The standing half of a lathe's roller steady, 200 a year, wet with coolant. From the work's axis (x right, y up, z forward from mid-plane):
- Bed: flat way at y −240, x −152 to −112; 90° V ridge, 40 wide, at x 150.
- M20 clamp bolt, x 10, z −44, 30 kN; 36 mm nut, turned from above.
- Two slides, 40 wide, along 210° and 330°, backs at z 17, 3,000 N outward. Their 16 mm studs travel from radius 154 to 196, with washers behind z −36, carrying blocks 25 wide, 10.5 inward to 22.5 outward, back to z −8. M12 x 1.5 screws at z 0 push these from radius 240.
- 80 mm rollers retract to radius 136.
- Upper half's eye, radius 30, behind z 0 on a bolt at (180, 0), 17 mm thick in front of it; joint at y 0. Opened 100°, the upper half rests on a shoulder in line with the bolt's axis, at −48°.
- Latch bolt's eye, 17 wide, on a 16 mm pin at (−209, −23), folding outward.

Two hundred a year pays for a pattern, so I sand cast it in iron, with the parting at mid-plane and 1.5° of draft. It is stress relieved before milling, and V and flat are scraped.

The foot is 108 mm long. Between the ways, 30 kN bends it with about 2.1 kN m. The ledge under the nut is about 53 mm deep, with 86 mm left beside the 22 mm hole, so it sees about 50 MPa. The nut's corners reach z −23, inside the ring's back at −28, so a niche goes in to z −12, open above for the spanner.

Each channel is milled from the front. A pocket 26 wide takes the block and leaves a 7 mm ledge on each side for the slide. Below it, 28 mm of iron with a 20.5 mm slot carries the washer. The end wall holds 21 mm of M12 thread.

The hinge lug is 36 thick. An 18 mm slot, open outward, lets the latch bolt fold away, and an M6 screw keeps its pin.

The model, in FreeCAD:

```python
"""Lower frame."""

import math

import FreeCAD as App
import Part
from FreeCAD import Vector

STOCK, DRAFT = 3, 1.5
RING_BORE_R, RING_R, RING_EDGE_R = 138, 210, 26
RING_FACE, PAD_FACE = 28, 36  # half thicknesses, as cast and over the milled pads
NECK_W, NECK_L, NECK_R, NECK_BLEND = 262, 220, 25, 12
CENTRE_HEIGHT, FOOT_TOP, FOOT_CORNER_R = 240, -189, 10
FOOT_LEFT, FOOT_RIGHT = -148, 182
FOOT_BACK = 80
RELIEF_LEFT, RELIEF_RIGHT, RELIEF_DEPTH, RELIEF_RAMP = -109, 83, 5, 12
VEE_X, VEE_DEPTH = 150, 20  # 90 degrees
VEE_GROOVE = 3.969  # relief at the V's root, as wide as a stock ball mill
CLAMP_X, CLAMP_Z, CLAMP_HOLE = 10, -44, 22
CROWN_W, CROWN_TOP = 180, -176  # the ledge behind the ring is deepest under the clamp nut
NICHE_W, NICHE_SILL, NICHE_FLOOR = 100, -179, -12  # room for the spanner, open above
NICHE_DRAFT = 2
CLAMP_SEAT_Y, CLAMP_SEAT_W, CLAMP_SEAT_H, CLAMP_SEAT_END = -181, 70, 20, -20
LEFT = 210
RIGHT = 330
BOSS_IN, BOSS_OUT, BOSS_W, BOSS_SIDE_R, BOSS_BLEND = 136, 240, 74, 96, 14
CHANNEL_W, CHANNEL_FLOOR = 40, 17
STUD_IN, STROKE, SLOT_W = 154, 42, 20.5  # the slide's stud holes are 40 apart, less than the stroke, so that their ranges overlap
POCKET_W, POCKET_FLOOR = 26, -8  # the feed block runs in it, under the slide
SLOT_IN = 156  # centre of the inner end of slot and pocket; the wall before it stops the roller
HOLD_AT, HOLD_D, HOLD_MOUTH_D, HOLD_SPAN = (228, 12.5), 6.6, 14, (-30, 11)  # a counterbored hole holds each boss for milling
HINGE_X, LUG_R, LUG_TAPER, LUG_BLEND, LAP_R = 180, 30, 8, 2.5, 33
SHOULDER_ANGLE = -48
FRAME_END_Y = -10
LUG_BORE = 17
LATCH_X = -209
LATCH_Y = -23
LATCH_PIN_D = 16
BLOCK_OUT, BLOCK_IN, BLOCK_CORNER_R, BLOCK_BLEND = -233, -151, 8, 5
FRAME_BLOCK = [(BLOCK_OUT, 30), (BLOCK_OUT, -32), (-212, -66), (-196, -66), (-178, -54), (BLOCK_IN, -16), (BLOCK_IN, 30)]
FORK_W, FORK_DEPTH, FORK_END = 18, 41, -197
GRUB_THREAD = 6
GRUB_Z = -22
FEED_THREAD = 12
FEED_BLOCK_REACH = 10
MOUTH = 0.5  # chamfer of a tapped hole
INNER_R = 0.01  # an inner corner at the parting, which the draft opens into a cone
CAST_FACE, PADS_FROM = PAD_FACE + STOCK, FOOT_TOP + 2 * NECK_BLEND
LATCH_PIN_BORE = LATCH_PIN_D + 0.02  # a push fit, which leaves the iron cheeks unstrained
POCKET_OUT = STUD_IN + STROKE + FEED_BLOCK_REACH  # centre of the pocket's outer end
X, Z = Vector(1, 0, 0), Vector(0, 0, 1)


def polar(r, angle, x=0):
    return x + r * math.cos(math.radians(angle)), r * math.sin(math.radians(angle))


def outline(corners, inset, z):
    """A counterclockwise wire around (x, y, radius) corners, with its sides moved inward."""
    points = [Vector(x, y, z) for x, y, r in corners]
    runs = []
    for i, point in enumerate(points):
        r = corners[i][2]
        before = (point - points[i - 1]).normalize()
        after = (points[(i + 1) % len(points)] - point).normalize()
        n1, n2 = Vector(-before.y, before.x, 0), Vector(-after.y, after.x, 0)
        mitre = (n1 + n2) * (1 / (1 + n1.dot(n2)))
        if r == 0:
            runs.append([point + mitre * inset])
        else:
            side = 1 if before.cross(after).z > 0 else -1
            centre = point + mitre * (side * r)
            runs.append([centre + n * (inset - side * r) for n in (n1, (n1 + n2).normalize(), n2)])
    edges = []
    for run, following in zip(runs, runs[1:] + runs[:1]):
        if len(run) == 3:
            edges.append(Part.Arc(*run).toShape())
        if (following[0] - run[-1]).Length > 1e-6:  # some arcs run straight into the next
            edges.append(Part.LineSegment(run[-1], following[0]).toShape())
    return Part.Wire(edges)


def drafted(corners, height):
    """A prism that narrows to both sides of the parting."""
    inset = height * math.tan(math.radians(DRAFT))
    sections = [outline(corners, inset, -height), outline(corners, 0, 0), outline(corners, inset, height)]
    return Part.makeLoft(sections, True, True)


def revolved(profile):
    """A solid of revolution about z from (diameter, z) corners."""
    points = [Vector(0, 0, profile[0][1])] + [Vector(d / 2, 0, z) for d, z in profile] + [Vector(0, 0, profile[-1][1])]
    return Part.Face(Part.makePolygon(points + points[:1])).revolve(Vector(), Z, 360)


def slot(start, end, width, height):
    """A round-ended slot along x between the centres of its ends, from z = 0 upward."""
    r = width / 2
    wire = Part.Wire([
        Part.LineSegment(Vector(start, -r, 0), Vector(end, -r, 0)).toShape(),
        Part.Arc(Vector(end, -r, 0), Vector(end + r, 0, 0), Vector(end, r, 0)).toShape(),
        Part.LineSegment(Vector(end, r, 0), Vector(start, r, 0)).toShape(),
        Part.Arc(Vector(start, r, 0), Vector(start - r, 0, 0), Vector(start, -r, 0)).toShape(),
    ])
    return Part.Face(wire).extrude(Vector(0, 0, height))


def blended(body, added, radius):
    """Fuses a shape to a body and fillets the edges where the two meet."""
    whole = body.fuse(added)
    edges = []
    for edge in whole.Edges:
        middle = Part.Vertex(edge.valueAt((edge.FirstParameter + edge.LastParameter) / 2))
        if added.distToShape(middle)[0] < 1e-3 and body.distToShape(middle)[0] < 1e-3:
            edges.append(edge)
    return whole.makeFillet(radius, edges)


def boss():
    """The barrel-sided block for one channel, along +x."""
    x = BOSS_IN - 2 * BOSS_BLEND
    side = BOSS_W / 2
    top = math.sqrt(BOSS_SIDE_R ** 2 - CAST_FACE ** 2) - (BOSS_SIDE_R - side)
    wire = Part.Wire([
        Part.LineSegment(Vector(x, -top, -CAST_FACE), Vector(x, top, -CAST_FACE)).toShape(),
        Part.Arc(Vector(x, top, -CAST_FACE), Vector(x, side, 0), Vector(x, top, CAST_FACE)).toShape(),
        Part.LineSegment(Vector(x, top, CAST_FACE), Vector(x, -top, CAST_FACE)).toShape(),
        Part.Arc(Vector(x, -top, CAST_FACE), Vector(x, -side, 0), Vector(x, -top, -CAST_FACE)).toShape(),
    ])
    block = Part.Face(wire).extrude(Vector(BOSS_OUT, 0, 0))
    end = BOSS_OUT + STOCK
    reach = [(-end, -BOSS_W, 0), (end, -BOSS_W, 0), (end, BOSS_W, 0), (-end, BOSS_W, 0)]
    return block.common(drafted(reach, 2 * PAD_FACE))


def cast_half(ring, angles, block, ends):
    """Blends bosses and latch block into a ring, keeps what lies within its ends, and adds the hinge lug."""
    block_along_x = boss()
    bosses = Part.makeCompound([block_along_x.rotated(Vector(), Z, angle) for angle in angles])
    half = blended(ring, bosses, BOSS_BLEND)
    half = blended(half, drafted([(x, y, BLOCK_CORNER_R) for x, y in block], CAST_FACE), BLOCK_BLEND)
    half = half.cut(revolved([(2 * BOSS_IN + 3, -2 * RING_FACE), (2 * BOSS_IN, 0), (2 * BOSS_IN + 3, 2 * RING_FACE)]))
    half = half.common(drafted(ends, 2 * FOOT_BACK))
    lug_top = LUG_R - CAST_FACE * math.tan(math.radians(LUG_TAPER))
    lug = revolved([(2 * lug_top, -CAST_FACE), (2 * LUG_R, 0), (2 * lug_top, CAST_FACE)])
    return blended(half, lug.translated(Vector(HINGE_X, 0, 0)), LUG_BLEND)


def machine_half(casting, angles, lug_side, bore):
    """The cuts that both halves share: pads, joint, hinge lap, and a channel in each boss."""
    cuts = [Part.makeBox(3 * BOSS_OUT, 2 * BOSS_OUT, 2 * STOCK, Vector(-1.5 * BOSS_OUT, PADS_FROM, z))
            for z in (PAD_FACE, -PAD_FACE - 2 * STOCK)]
    cuts.append(Part.makeBox(HINGE_X, 2 * STOCK, 3 * PAD_FACE,
                             Vector(-1.5 * HINGE_X, (lug_side - 1) * STOCK, -1.5 * PAD_FACE)))
    cuts.append(Part.makeCylinder(LAP_R, CAST_FACE, Vector(HINGE_X, 0, -CAST_FACE if lug_side > 0 else 0)))
    cuts.append(Part.makeCylinder(bore / 2, 2 * CAST_FACE, Vector(HINGE_X, 0, -CAST_FACE)))

    channel = [
        Part.makeBox(2 * STOCK, BOSS_W + 6, 3 * PAD_FACE, Vector(BOSS_OUT, -BOSS_W / 2 - 3, -1.5 * PAD_FACE)),
        Part.makeBox(BOSS_OUT, CHANNEL_W, PAD_FACE, Vector(BOSS_OUT / 2, -CHANNEL_W / 2, CHANNEL_FLOOR)),
        Part.makeCylinder(FEED_THREAD / 2, BOSS_OUT - POCKET_OUT, Vector(POCKET_OUT, 0, 0), X),
        Part.makeCone(FEED_THREAD / 2, FEED_THREAD / 2 + MOUTH, MOUTH, Vector(BOSS_OUT - MOUTH, 0, 0), X),
        Part.makeCylinder(HOLD_D / 2, 2 * CAST_FACE, Vector(HOLD_AT[0], HOLD_AT[1], -CAST_FACE)),
    ]
    for z, away in zip(HOLD_SPAN, (-1, 1)):  # counterbores, ending in the drill's point
        mouth = revolved([(HOLD_D / 2, z - away * 0.3 * (HOLD_MOUTH_D - HOLD_D / 2)), (HOLD_MOUTH_D, z), (HOLD_MOUTH_D, away * CAST_FACE)])
        channel.append(mouth.translated(Vector(HOLD_AT[0], HOLD_AT[1], 0)))
    for end, width, floor in ((STUD_IN + STROKE, SLOT_W, -CAST_FACE), (POCKET_OUT, POCKET_W, POCKET_FLOOR)):  # the stud's slot, the block's pocket
        channel.append(slot(SLOT_IN, end, width, 2 * CAST_FACE).translated(Vector(0, 0, floor)))
    for angle in angles:
        cuts += [tool.rotated(Vector(), Z, angle) for tool in channel]

    half = casting
    for tool in cuts:
        half = half.cut(tool)
    return half


def open_slot(end, width, y, depth):
    """A round-ended slot that runs out of the latch block toward -x, from the height y downward."""
    return slot(end - 2 * PAD_FACE, end, width, depth).rotated(Vector(), X, 90).translated(Vector(0, y, 0))


def cast_ring():
    """The ring with its neck, rounded all along but for the neck's end."""
    x = NECK_W / 2
    bend = Vector(x + NECK_R, -math.sqrt((RING_R + NECK_R) ** 2 - (x + NECK_R) ** 2), 0)
    on_ring = bend * (RING_R / (RING_R + NECK_R))
    on_neck = Vector(x, bend.y, 0)
    between = bend + ((on_ring - bend) + (on_neck - bend)).normalize() * NECK_R
    right = [on_ring, between, on_neck, Vector(x, -NECK_L, 0)]
    left = [Vector(-p.x, p.y, 0) for p in right]
    wire = Part.Wire([
        Part.Arc(right[0], Vector(0, RING_R, 0), left[0]).toShape(),
        Part.Arc(left[0], left[1], left[2]).toShape(),
        Part.LineSegment(left[2], left[3]).toShape(),
        Part.LineSegment(left[3], right[3]).toShape(),
        Part.LineSegment(right[3], right[2]).toShape(),
        Part.Arc(right[2], right[1], right[0]).toShape(),
    ])
    ring = Part.Face(wire).extrude(Vector(0, 0, 2 * RING_FACE)).translated(Vector(0, 0, -RING_FACE))
    ring = ring.cut(Part.makeCylinder(RING_BORE_R, 2 * RING_FACE, Vector(0, 0, -RING_FACE)))
    rims = [e for e in ring.Edges
            if abs(abs(e.CenterOfMass.z) - RING_FACE) < 1e-4 and e.CenterOfMass.y > -RING_R]
    return ring.makeFillet(RING_EDGE_R, rims)


def cast_lower_frame():
    sole, relief = -CENTRE_HEIGHT - STOCK - 1, RELIEF_DEPTH - CENTRE_HEIGHT
    # the crown is an arc that runs into the foot's top through a fillet at each end
    rise = CROWN_TOP - FOOT_TOP
    crown_r = (CROWN_W ** 2 / 4 + rise ** 2) / (2 * rise)
    slope = math.acos(1 - rise / (crown_r + NECK_R))
    spread = (crown_r + NECK_R) * math.sin(slope) - NECK_R * math.tan(slope / 2)
    apex = CROWN_TOP + crown_r * (1 / math.cos(slope) - 1)
    foot = [(FOOT_LEFT, FOOT_TOP, FOOT_CORNER_R), (FOOT_LEFT, sole, 0),
            (RELIEF_LEFT - RELIEF_RAMP, sole, 0), (RELIEF_LEFT, relief, INNER_R),
            (RELIEF_RIGHT, relief, INNER_R), (RELIEF_RIGHT + RELIEF_RAMP, sole, 0),
            (FOOT_RIGHT, sole, 0), (FOOT_RIGHT, FOOT_TOP, FOOT_CORNER_R),
            (CLAMP_X + spread, FOOT_TOP, NECK_R), (CLAMP_X, apex, crown_r), (CLAMP_X - spread, FOOT_TOP, NECK_R)]
    body = blended(cast_ring(), drafted(foot, FOOT_BACK + STOCK), NECK_BLEND)
    far = 2 * BOSS_OUT
    body = body.cut(Part.makeBox(2 * far, 2 * far, 2 * FOOT_BACK, Vector(-far, -far, RING_FACE))).removeSplitter()

    ends = [(-far, STOCK, 0), (-far, -far, 0), (*polar(far, SHOULDER_ANGLE, HINGE_X), 0),
            (*polar(FRAME_END_Y / math.sin(math.radians(SHOULDER_ANGLE)), SHOULDER_ANGLE, HINGE_X), 0),
            (BLOCK_IN, FRAME_END_Y, INNER_R), (BLOCK_IN, STOCK, 0)]
    casting = cast_half(body, (LEFT, RIGHT), FRAME_BLOCK, ends)

    # the niche in the ring's back
    x1, x2 = CLAMP_X - NICHE_W / 2, CLAMP_X + NICHE_W / 2
    niche = [(x, y, NECK_BLEND) for x, y in ((x1, NICHE_SILL), (x2, NICHE_SILL), (x2, NICHE_SILL + NICHE_W), (x1, NICHE_SILL + NICHE_W))]
    back = -FOOT_BACK - STOCK
    inset = (NICHE_FLOOR - back) * math.tan(math.radians(NICHE_DRAFT))
    pocket = Part.makeLoft([outline(niche, 0, back), outline(niche, inset, NICHE_FLOOR)], True, True)
    pocket = pocket.makeFillet(BLOCK_BLEND, [e for e in pocket.Edges if e.CenterOfMass.z > NICHE_FLOOR - 0.1])
    return casting.cut(pocket)


frame = machine_half(cast_lower_frame(), (LEFT, RIGHT), 1, LUG_BORE)
frame = frame.common(Part.makeBox(4 * BOSS_OUT, 4 * BOSS_OUT, 2 * FOOT_BACK, Vector(-2 * BOSS_OUT, -CENTRE_HEIGHT, -FOOT_BACK)))

# the bed's V
vee = Part.makePolygon([Vector(VEE_X + x, y - CENTRE_HEIGHT, -FOOT_BACK) for x, y in
                        ((VEE_DEPTH, 0), (0, VEE_DEPTH), (-VEE_DEPTH, 0), (0, -VEE_DEPTH), (VEE_DEPTH, 0))])
frame = frame.cut(Part.Face(vee).extrude(Vector(0, 0, 2 * FOOT_BACK)))
groove = slot(-VEE_DEPTH, VEE_DEPTH, VEE_GROOVE, 2 * FOOT_BACK).rotated(Vector(), Z, 90)
frame = frame.cut(groove.translated(Vector(VEE_X, -CENTRE_HEIGHT, -FOOT_BACK)))

# the clamp nut's seat
seat_end = (CLAMP_SEAT_W - CLAMP_SEAT_H) / 2
seat = slot(-seat_end, seat_end, CLAMP_SEAT_H, FOOT_BACK)
frame = frame.cut(seat.translated(Vector(CLAMP_X, CLAMP_SEAT_Y + CLAMP_SEAT_H / 2, CLAMP_SEAT_END - FOOT_BACK)))
frame = frame.cut(Part.makeCylinder(CLAMP_HOLE / 2, CENTRE_HEIGHT + CLAMP_SEAT_Y,
                                    Vector(CLAMP_X, CLAMP_SEAT_Y, CLAMP_Z), Vector(0, -1, 0)))

frame = frame.cut(open_slot(FORK_END, FORK_W, 0, FORK_DEPTH))
frame = frame.cut(Part.makeCylinder(LATCH_PIN_BORE / 2, 2 * CAST_FACE, Vector(LATCH_X, LATCH_Y, -CAST_FACE)))
frame = frame.cut(Part.makeCylinder(GRUB_THREAD / 2, LATCH_X - BLOCK_OUT, Vector(BLOCK_OUT, LATCH_Y, GRUB_Z), X))

result = frame.removeSplitter()
Part.show(result)
```
